A bomb disposal robot has a welded aluminium hull with a screwed-on deck. A guard round the stop button stands on the 4.76 mm tail wall and can be pushed when the robot backs into a post. This part stiffens the wall's top edge and passes the push into the deck.

Measured from the hull's centreline and the deck's underside:

- It spans the hull between side plates at x = ±207.3, against the tail wall's inner face.
- The guard bears on the wall's outside, 56 mm wide about x = -100, from 3.5 mm down.
- The deck is held to it by M6 screws at x = ±60 and ±160.
- At each end a foam seal passes over it, inward to x = 204.3, and needs 2.7 mm of height.
- The push is 1.5 kN, where the tracks slip.
- 40 a year.

The push lands between two deck screws 100 mm apart, so I treat the part as a beam lying on its side. A bar 12.7 mm thick and 25 mm high has a section modulus of 25 × 12.7² / 6 = 672 mm³. With 1.5 kN at 60 and 40 mm from the screws, the moment is 36 N m and the stress 54 MPa, even without help from the wall. Welding softens 5052 to a yield of about 90 MPa, which still covers it.

I laser-cut it from 5052 plate and weld it to the wall and both side plates. The four M6 threads go into its top edge, 12 mm deep, after welding and through the deck, so that the holes agree. They are blind, with 10 mm left under the drill. Both ends are notched 2.7 mm deep with a sloping shoulder, which leaves the seal 3 mm of room sideways.

CAD program (build123d, mm):

```python
"""Tail rail. Welded along the top of the tail wall. It passes a push on the stop guard into the deck."""

from build123d import *

PLATE = 12.7
GASKET_SEAT = 2.7
GASKET_W = 6
PITCH = {3: 0.5, 4: 0.7, 5: 0.8, 6: 1, 8: 1.25, 10: 1.5, 12: 1.5, 16: 1.5}  # ISO 261; M12 and M16 are gland threads, EN 60423
HULL_W = 440
INSIDE_W = HULL_W - 2 * PLATE
BULKHEAD_SCREW_X = (-160, -60, 60, 160)
TAIL_RAIL_H = 25


def frame(origin, z=(0, 0, 1), x=None):
    return Plane(origin, x_dir=x, z_dir=z).location


def figure(points):
    """A polygon; a third number rounds that corner."""
    turn = sum(a[0] * b[1] - a[1] * b[0] for a, b in zip(points, [*points[1:], points[0]]))
    with BuildSketch(mode=Mode.PRIVATE) as shape:
        Polygon(*[p[:2] for p in (points if turn > 0 else points[::-1])], align=None)
        for x, y, r in (p for p in points if len(p) > 2):
            fillet(shape.vertices().sort_by_distance((x, y, 0))[0], r)
    return shape.sketch


def both_sides(points):
    return [*points, *((-p[0], *p[1:]) for p in points[::-1])]


def prism(points, z0, z1, plane=Plane.XY, mode=Mode.ADD):
    extrude(plane.offset(z0) * figure(points), z1 - z0, dir=plane.z_dir, mode=mode)


def drill(places, d, depth):
    with Locations(*places):
        Cylinder(d / 2, depth, align=(Align.CENTER, Align.CENTER, Align.MAX), mode=Mode.SUBTRACT)


def tap(places, m, depth, pitches=3):
    """A blind thread, drilled so many pitches deeper."""
    drill(places, round(m - PITCH[m] + 0.01, 1), depth + pitches * PITCH[m])
    drill(places, m, depth)


GASKET_NOTCH = [(INSIDE_W / 2 - 10, 0), (INSIDE_W / 2 - GASKET_W, -GASKET_SEAT), (INSIDE_W / 2, -GASKET_SEAT)]

with BuildPart() as rail:
    prism(both_sides([*GASKET_NOTCH, (INSIDE_W / 2, -TAIL_RAIL_H)]), -PLATE / 2, PLATE / 2)
    tap([frame((x, 0, 0), (0, 1, 0)) for x in BULKHEAD_SCREW_X], 6, 12)

result = rail.part
```
